One linear actuator lets go of all three fire hoses on a robot by pulling three thin wires together. Design the link between them.

Datum: the actuator rod's axis, which is also the direction of pull.
- Rod: 10 mm across, with an M6 thread in its end.
- Wires: 1.5 mm, with end nipples, parallel to the rod. They lie 10 mm above its axis, one in the middle and one 40 mm to each side.
- Stroke: 20 mm.
- Pull: 300 N, 400 N at most. One hose may jam, so a single outer wire can take all of it.
- Room: a lid 12 mm below the rod's axis and a water pipe 18 mm above it. At rest, a wall stands 12 mm behind the rod's end.
- Outside the sealed hull, so often wet.
- 60 a year.

A flat plate across the rod's end is all this needs, so I laser-cut it from 6 mm stainless and leave it bare.

The wires pass through three 2.5 mm holes, and their nipples bear on the plate's front. These holes are too small for a laser to cut cleanly in 6 mm plate, so they are drilled and deburred. A 6.6 mm hole takes the M6 screw into the rod. The outline is a shallow triangle, 96 mm wide: 25 mm high at the rod, where bending is greatest, and 11 mm at the ends.

The bad case is one outer wire taking 400 N. At the rod's edge its lever is 35 mm, so 14,000 N mm on 25 × 6² / 6 = 150 mm³, or 93 MPa. Across the middle, the screw's hole and the middle wire's leave only 25 − 6.6 − 2.5 = 15.9 mm, or 95 mm³. If the clamped joint gives no help there, the full 40 mm lever puts 16,000 N mm on it: 168 MPa, four fifths of the 210 MPa that 304 yields at. The plate holds, but with little to spare.

The plate reaches 10 mm below the axis and 15 above, so it runs 2 to 3 mm clear of lid and pipe. Behind it, 6 mm is left for a low button head.

The part in CadQuery (millimetres):

```python
"""Release yoke. Pulls the three release wires by their nipples"""

import cadquery as cq

CLEAR = {3: 3.4, 4: 4.5, 5: 5.5, 6: 6.6, 8: 9, 10: 11, 12: 13}
RELEASE_Y = (-40, 0, 40)
RELEASE_Z = 402
YOKE_T = 6
PULLER_Z = 392

half, rise = RELEASE_Y[-1] + 8, RELEASE_Z - PULLER_Z

part = (
    cq.Workplane("XY")
    .polyline([(-10, -10), (10, -10), (half, rise - 6), (half, rise + 5), (-half, rise + 5), (-half, rise - 6)])
    .close()
    .extrude(YOKE_T)
)
part = part.edges("|Z and (not <Y)").fillet(3)
part = part.edges("|Z and <Y").fillet(4)

part = part.faces(">Z").workplane(origin=(0, 0, 0)).hole(CLEAR[6])
part = (
    part.faces(">Z")
    .workplane(origin=(0, 0, 0))
    .pushPoints([(y, rise) for y in RELEASE_Y])
    .hole(2.5)
)

result = part
```
